This plate closes the cast base of a bench microscope and carries its feet and electrics. 2,000 a year.

Datum: optical axis, x to the rear, z from the plate's underside.

- Base opening: x -190 to 142; half width 53 up to x = 50, widening to 96 at x = 102; front corners R27. Going up from there, the side wall at the switch leans in 3°, the rear wall 1°.
- Six M4 threads in 7 mm wide ribs: (-172, ±45), (-55, ±48), (122, ±90).
- Four glued feet, 14 mm across: (-159, ±45), (133.5, ±87). One may carry 100 N.
- Rocker switch facing -y at (23, -51), z = 18; opening 19.4 high x 13 wide, clips into panels up to 2 mm.
- Two M20 sockets facing +x at (141, ±52), z = 22; an M12 fuse holder at (141, -52), z = 48.
- Circuit board on four pressed posts, 4.2 mm shanks: x = 39 and 111, y = ±26.
- Dimmer bracket, two M3 screws: (-158, -34), (-158, -25).
- Indoor air, occasional damp.

Seats for feet and board and three upright panels can all come from one sheet, so I laser cut the plate from 2 mm DC01 steel, fold up three tabs and zinc plate it against damp.

The thickness suits the switch's clips and carries the feet. The worst foot stands 9.5 mm from its rib: 100 N x 9.5 mm over a 14 mm width gives 950 / (14 x 2² / 6) = 102 MPa, which soft sheet stands.

The outline stays about 0.5 mm or more inside the casting. So do the tabs, although the walls lean in: at the top of the switch tab the wall stands at 53 - 36 x tan 3° = 51.1 mm, and at the top of the tall rear tab at 142 - 57 x tan 1° = 141.0 mm. Tabs at y = -51 and x = 141 would clear it by 0.1 mm and by nothing, so I set the outer face of the switch tab at y = -50.5 and those of both rear tabs at x = 140.5, which leaves 0.6 and 0.5 mm. The switch, sockets and fuse holder thus sit 0.5 mm deeper than the brief puts them, with their other coordinates unchanged. Half a degree of outward lean would use up the gap of the tall tab, so the rear tabs may lean in by up to 1° but not out. The plate's own rear edge is at x = 141, 0.5 mm beyond the rear feet. The switch tab is 26 mm wide, the two rear tabs 34 mm. The rear tab at y = -52 is taller, because the fuse holder sits above the socket, with 9.8 mm of metal between their holes. Each tab has 2 mm reliefs beside it, so the bend does not tear the plate, and an inner radius of 2 mm, equal to the sheet.

Sockets get 20.2 mm holes, the fuse holder 12.2 mm, the M4 screws 4.5 mm.

The model, in FreeCAD:

```python
"""Bottom plate. z = 0 is the bench under the feet, 3 mm below the plate's underside."""

import math

import FreeCAD as App
import Part
from FreeCAD import Vector

RIM_Z = 3
PLATE_T = 2
FLOOR_Z = RIM_Z + PLATE_T
BASE_FRONT = -194
NOSE_R = 31
ROCKER_X = 23
ROCKER_Y = -50.5  # this and PANEL_X keep the tabs clear of the leaning walls
ROCKER_Z = 21
WHEEL_X = -122
WHEEL_Y = -37
PANEL_X, SOCKET_Y, SOCKET_Z, FUSE_Z = 140.5, 52, 25, 51
BOARD_X = 75
BOARD_L = 80
BOARD_W = 60
X, Y, Z = Vector(1, 0, 0), Vector(0, 1, 0), Vector(0, 0, 1)
SIDES = (-1, 1)
CLEARANCE = {2: 2.4, 2.5: 2.9, 3: 3.4, 4: 4.5, 5: 5.5, 6: 6.6}


def rect(x0, x1, y0, y1):
    return [(x0, y0), (x1, y0), (x1, y1), (x0, y1)]


def both(half):
    """An outline that is symmetric about its x axis."""
    return half + [(x, -y, *corner) for x, y, *corner in half[::-1] if y]


def outline(points, origin, x_dir, y_dir):
    """A face through (x, y); a third number rounds that corner."""
    corners = [origin + x_dir * p[0] + y_dir * p[1] for p in points]
    arcs, ends = [], []
    for i, corner in enumerate(corners):
        if len(points[i]) < 3:
            arcs.append(None)
            ends.append((corner, corner))
            continue
        radius = points[i][2]
        back = (corners[i - 1] - corner).normalize()
        ahead = (corners[(i + 1) % len(corners)] - corner).normalize()
        half_angle = back.getAngle(ahead) / 2
        length = radius / math.tan(half_angle)
        start, end = corner + back * length, corner + ahead * length
        middle = corner + (back + ahead).normalize() * (radius / math.sin(half_angle) - radius)
        arcs.append(Part.Arc(start, middle, end).toShape())
        ends.append((start, end))
    edges = []
    for i, arc in enumerate(arcs):
        if arc:
            edges.append(arc)
        edges.append(Part.LineSegment(ends[i][1], ends[(i + 1) % len(ends)][0]).toShape())
    return Part.Face(Part.Wire(edges))


def pad(points, start, end, origin=Vector(0, 0, 0), x_dir=X, y_dir=Y):
    normal = x_dir.cross(y_dir)
    return outline(points, origin + normal * start, x_dir, y_dir).extrude(normal * (end - start))


def holes(points, along, d, depth):
    return [Part.makeCylinder(d / 2, depth + 1, p - along, along) for p in points]


def level(points, z):
    return [Vector(p[0], p[1], z) for p in points]


PLATE_SCREWS = [(x, s * y) for x, y in ((-172, 45), (-55, 48), (122, 90)) for s in SIDES]
POT_SCREWS = [(WHEEL_X - 36, WHEEL_Y + y) for y in (3, 12)]
BOARD_SCREWS = [(a * (BOARD_L / 2 - 4), b * (BOARD_W / 2 - 4)) for a in SIDES for b in SIDES]
STANDOFFS = [(BOARD_X + x, y) for x, y in BOARD_SCREWS]
PLATE_FIXING = holes(level(PLATE_SCREWS, RIM_Z), Z, CLEARANCE[4], 3)
POT_FIXING = holes(level(POT_SCREWS, RIM_Z), Z, CLEARANCE[3], 3)
BEND = 2 * PLATE_T  # outer radius of the plate's bends
TABS = [
    (Vector(ROCKER_X, ROCKER_Y, ROCKER_Z), -Y, 13, 18),
    (Vector(PANEL_X, -SOCKET_Y, SOCKET_Z), X, 17, 35),
    (Vector(PANEL_X, SOCKET_Y, SOCKET_Z), X, 17, 18),
]  # centre of the switch or socket on the outer face, outward direction, half width, height of the tab's top above that centre
FUSE = Vector(PANEL_X, -SOCKET_Y, FUSE_Z)

plate = pad(both([(BASE_FRONT + 5, 52.4, NOSE_R - 4), (52, 52.4, 20), (103, 94.5, 3), (141, 94.5, 3)]), RIM_Z, FLOOR_Z)  # the rear edge reaches past the feet
for at, outward, half, top in TABS:
    low = RIM_Z - at.z
    notch = pad(rect(low - 1, low + 3, -BEND - 2, 9), -half - 2, half + 2, at, Z, outward)
    tab = pad(
        [(low, -BEND - 2), (low, 0, BEND), (top, 0), (top, -PLATE_T), (low + PLATE_T, -PLATE_T, PLATE_T), (low + PLATE_T, -BEND - 2)],
        -half, half, at, Z, outward,
    )
    plate = plate.cut(notch).fuse(tab).removeSplitter()

rocker = Part.makeBox(13, 6, 19.4, Vector(ROCKER_X - 13 / 2, ROCKER_Y - 3, ROCKER_Z - 19.4 / 2))
sockets = [Part.makeCylinder(10.1, 6, at - X * 3, X) for at, *_ in TABS[1:]]
standoff_holes = holes(level(STANDOFFS, RIM_Z), Z, 4.2, 3)
fuse_hole = holes([FUSE], -X, 12.2, 3)

result = plate.cut([rocker] + sockets + PLATE_FIXING + POT_FIXING + standoff_holes + fuse_hole)
Part.show(result)
```
